A pressure regulator in a butane heater throttles the gas between a small poppet and a fixed face. This part provides that face and the passage through it.

Heights are from the floor of the diaphragm's room, in mm:
- The valve body has a hole in that floor, tapped M6 x 0.75 and 9 deep, which continues below at 5.25.
- The poppet closes upward from below. It carries an O-ring with a 1 mm cord and a mean diameter of 3.0, which must meet a flat, smooth face at −7.5.
- Its stem, 2.5 across, passes up through this part and moves 0.5.
- The diaphragm's button hangs at +7.5, and the room is 25 wide at the floor.
- Flow is 125 g/h. Cartridge pressure below reaches 6 bar; the room above is at 170 mbar, and no gas may pass by the thread.
- 60,000 a year.

The sealing face decides the process. It must be flat, smooth and square to the bore, so the part is turned from 8 mm hexagon bar in brass C360, and face and bore are cut together.

The bore is 2.7 and leaves 0.1 mm round the stem. That ring has 0.82 mm² of area. Past the poppet, at 170 mbar, the gas weighs about 2.8 kg/m³, so 125 g/h passes at only some 15 m/s, and the poppet does the throttling. A wider bore would come too near the O-ring, which touches at 3.0, only 0.15 outside the edge.

The shank is 7.5 long, which puts the face where the poppet needs it. A relief 4.9 across lets the hexagon seat on the floor. Thread sealant closes the path past the thread. The hexagon is 3 high, enough for a socket, and leaves 4.5 mm below the diaphragm's button.

The model, in OpenSCAD:

```openscad
// Regulator seat. M6x0.75, set with thread sealant; the poppet's ring shuts on its lower face.

$fn = 96;

SEAT_L = 7.5;
SEAT_HEX = 3;
SEAT_AF = 8;
ORIFICE = 2.7;

eps = 0.01;

// Solid of revolution about z from [radius, z] points.
module turned(points) {
    rotate_extrude() polygon(points);
}

module hexagon(af, low, high) {
    translate([0, 0, low])
        cylinder(d = af / cos(30), h = high - low, $fn = 6);
}

module seat() {
    difference() {
        union() {
            turned([
                [0, -SEAT_L], [2.55, -SEAT_L], [3, 0.45 - SEAT_L], [3, -1.2],
                [2.45, -1.2], [2.45, eps], [0, eps]
            ]);
            hexagon(SEAT_AF, 0, SEAT_HEX);
        }
        translate([0, 0, -SEAT_L - eps])
            cylinder(d = ORIFICE, h = SEAT_L + SEAT_HEX + 2 * eps);
    }
}

seat();
```
